One shaft carries a gear wheel and turns a pair of cranks that move a patient's foot. Positions are in mm from its middle; the foot is on the minus side.
- Ball bearings 20 x 32 x 7: one at -34 to -27, one at 26.5 to 33.5. Their housings do not fix the distance between them closely.
- Wheel: 22 mm bore, 5 to 15, with a 6 x 6 x 10 mm key. It is fitted from the minus side.
- Cranks: they seat at -50 and +50, with 14 mm square holes, R2 corners, 12 deep. They must point the same way, and each is secured with an M6 screw.
- Load: 30 N m both ways, and 176 N across the shaft at -185.
- 400 a year.

The weakest place is the square beside the foot. It sees 176 x 0.135 = 24 N m of bending and up to 30 N m of torque: 53 MPa, with 53 MPa of shear, together about 105. 42CrMo4 takes that easily.

The shaft is turned, then milled for the key and squares. The squares are in line with each other, which puts the cranks in phase. They are 0.02 mm oversize for a press fit, and each end is tapped M6.

The bearing near the foot is pressed to a shoulder and held by a circlip, so it alone locates the shaft. The other slides on 19.98 mm, with 0.6 mm of float each way between a collar and its circlip, and the housings' tolerance cannot load the pair. The wheel slips over the 20 mm end and is pressed on a 22.03 mm seat against the 24 mm collar.

CAD program (FreeCAD, mm):

```python
"""Output shaft."""

import math
import FreeCAD as App
import Part
from FreeCAD import Vector

PLATE_A = (25.5, 33.5)
OUTPUT_WHEEL = (5, 15)
SHAFT_D, SHAFT_SHOULDER, DRIVE_SQUARE, DRIVE_R, DRIVE_L, SQUARE_TIGHT = 20, 50, 14, 2, 12, 0.02
WHEEL_SEAT, SHAFT_COLLAR, WHEEL_TIGHT, BEARING_FLOAT = 22, 24, 0.03, 0.6
KEY = 6
KEY_TIGHT = 0.02
CLIP_T = 1.2
CLIP_GROOVE = (19, 1.3)
BEARING = (20, 32, 7)
CARRIER_END = -34
LEAD_IN = 0.4
PITCH = {3: 0.5, 4: 0.7, 5: 0.8, 6: 1, 8: 1.25}


def tan(angle):
    return math.tan(math.radians(angle))


def turned(points):
    """Revolves a half section of (radius, z) points."""
    corners = [Vector(r, 0, z) for r, z in points]
    face = Part.Face(Part.makePolygon(corners + corners[:1]))
    return face.revolve(Vector(0, 0, 0), Vector(0, 0, 1), 360)


def bore(shape, at, along, d, depth, point=False):
    shape = shape.cut(Part.makeCylinder(d / 2, depth, at, along))
    if point:
        shape = shape.cut(Part.makeCone(d / 2, 0, d / 2 / tan(59), at + along * depth, along))
    return shape


def tapped(shape, at, along, size, depth):
    """A blind thread and its core hole."""
    shape = bore(shape, at, along, size, depth)
    return bore(shape, at, along, size - PITCH[size], depth + 3 * PITCH[size], point=True)


def round_tube(d, wall, length, z):
    outer = Part.makeCylinder(d / 2, length, Vector(0, 0, z))
    return outer.cut(Part.makeCylinder(d / 2 - wall, length, Vector(0, 0, z)))


def keyseat(radius, width, depth, z0, z1):
    x, r = radius - depth, (width - KEY_TIGHT) / 2
    low, high = z0 + r, z1 - r
    slot = Part.Wire([
        Part.LineSegment(Vector(x, -r, high), Vector(x, -r, low)).toShape(),
        Part.Arc(Vector(x, -r, low), Vector(x, 0, z0), Vector(x, r, low)).toShape(),
        Part.LineSegment(Vector(x, r, low), Vector(x, r, high)).toShape(),
        Part.Arc(Vector(x, r, high), Vector(x, 0, z1), Vector(x, -r, high)).toShape(),
    ])
    return Part.Face(slot).extrude(Vector(width, 0, 0))


OUTPUT_KEY_SEAT = 3.5
SHAFT_END, OUTPUT_KEY_Z = SHAFT_SHOULDER + DRIVE_L - 0.3, (OUTPUT_WHEEL[0] - KEY / 2, OUTPUT_WHEEL[1] + KEY / 2)
CLIPS = (CARRIER_END - CLIP_T, PLATE_A[1] + BEARING_FLOAT)
CLIP_GROOVES = [z - (CLIP_GROOVE[1] - CLIP_T) / 2 for z in CLIPS]


def drive_square(z, tight=0):
    side = DRIVE_SQUARE + tight
    square = Part.makeBox(side, side, DRIVE_L, Vector(-side / 2, -side / 2, z))
    return square.makeFillet(DRIVE_R + tight / 2, [e for e in square.Edges if e.BoundBox.ZLength > DRIVE_L / 2])


def output_shaft_section():
    """The bearing beside the foot, at minus z ("far" in the code), is pressed to its shoulder and locates the shaft; the one at plus z ("near") slides, and floats between the collar and its circlip. The wheel is pressed to the collar."""
    far, near, neck, seat, collar, end = SHAFT_D / 2 + 0.005, SHAFT_D / 2 - 0.01, WHEEL_SEAT / 2 - 0.2, (WHEEL_SEAT + WHEEL_TIGHT) / 2, SHAFT_COLLAR / 2, SHAFT_D / 2 - 0.5
    shoulder, (t0, t1), top = CARRIER_END + BEARING[2], OUTPUT_WHEEL, PLATE_A[1] - BEARING[2] - BEARING_FLOAT
    return [(0, -SHAFT_END), (end, -SHAFT_END), (end, -SHAFT_SHOULDER), (far, 1 - SHAFT_SHOULDER), (far, shoulder), (neck, shoulder), (neck, t0 - 1), (seat, t0), (seat, t1), (collar, t1), (collar, top),
            (near, top), (near, SHAFT_SHOULDER - 1), (end, SHAFT_SHOULDER), (end, SHAFT_END), (0, SHAFT_END)]


shaft = turned(output_shaft_section())
for end in (-1, 1):
    z = min(end * SHAFT_SHOULDER, end * (SHAFT_SHOULDER + DRIVE_L))
    around = Part.makeCylinder(SHAFT_D, DRIVE_L, Vector(0, 0, z))
    shaft = shaft.cut(around.cut(drive_square(z, SQUARE_TIGHT)))
    shaft = shaft.makeChamfer(LEAD_IN, [e for e in shaft.Edges if abs(e.CenterOfMass.z - end * SHAFT_END) < 1e-4])
    shaft = tapped(shaft, Vector(0, 0, end * SHAFT_END), Vector(0, 0, -end), 6, 13)
for z in CLIP_GROOVES:  # for circlips DIN 471
    shaft = shaft.cut(round_tube(SHAFT_D + 2, (SHAFT_D + 2 - CLIP_GROOVE[0]) / 2, CLIP_GROOVE[1], z))
shaft = shaft.cut(keyseat(WHEEL_SEAT / 2, KEY, OUTPUT_KEY_SEAT, *OUTPUT_KEY_Z))

result = shaft
Part.show(result)
```
